We need four identical feet for the round base of a desk stand, 400,000 a year. With a phone in it the stand weighs about 505 g and leans hard, so the feet must carry it at least 43 mm from the base's centre in every direction, and must not slide.

All positions are from that centre. The underside is 91.6 mm across, with its edge rounded by 1.5 mm. The feet are centred 43 and 129 degrees to each side of the front, in recesses 0.7 mm deep that will follow your outline. They must also hide four screw holes, 6 mm across, at a radius of 34.5 mm, 30 and 150 degrees to each side of the front. At the very back a tab, 13 mm wide, stands 0.6 mm below the underside from a radius of 40 mm outwards. It must not touch the table. Indoor use.

The feet should reach as far out as the base allows and cover the screws, so each is an arc, from 31 to 44.5 mm radius. The screw holes begin at 31.5 mm, so the inner edge just hides them.

The arc spans 76 degrees between the centres of its corner roundings, plus the 2 mm rounding itself. At the back that leaves a gap of 14 to 15 mm for the tab. Across this gap, the widest, the line of support is 42.5 × cos 13° + 2 = 43.4 mm from the centre.

EPDM sheet grips a smooth desk. At 2 mm thick it stands 1.3 mm below the underside, 0.7 mm lower than the tab. A flat outline in this number suits die cutting from adhesive-backed sheet, and the R2 corners are less likely to peel than sharp ones.

CAD program (OpenSCAD, mm):

```openscad
// Foot.

$fn = 96;

FOOT_R = [31, 44.5];
FOOT_CORNER = 2;
FOOT_ARC = 76;
FOOT_T = 2;

function arc_points(r, start, end, steps = 76) =
    [for (i = [0 : steps]) let (a = start + (end - start) * i / steps) r * [cos(a), sin(a)]];

module foot_section() {
    offset(r = FOOT_CORNER)
        polygon(concat(
            arc_points(FOOT_R[1] - FOOT_CORNER, -FOOT_ARC / 2, FOOT_ARC / 2),
            arc_points(FOOT_R[0] + FOOT_CORNER, FOOT_ARC / 2, -FOOT_ARC / 2)
        ));
}

module foot() {
    linear_extrude(FOOT_T)
        foot_section();
}

foot();
```
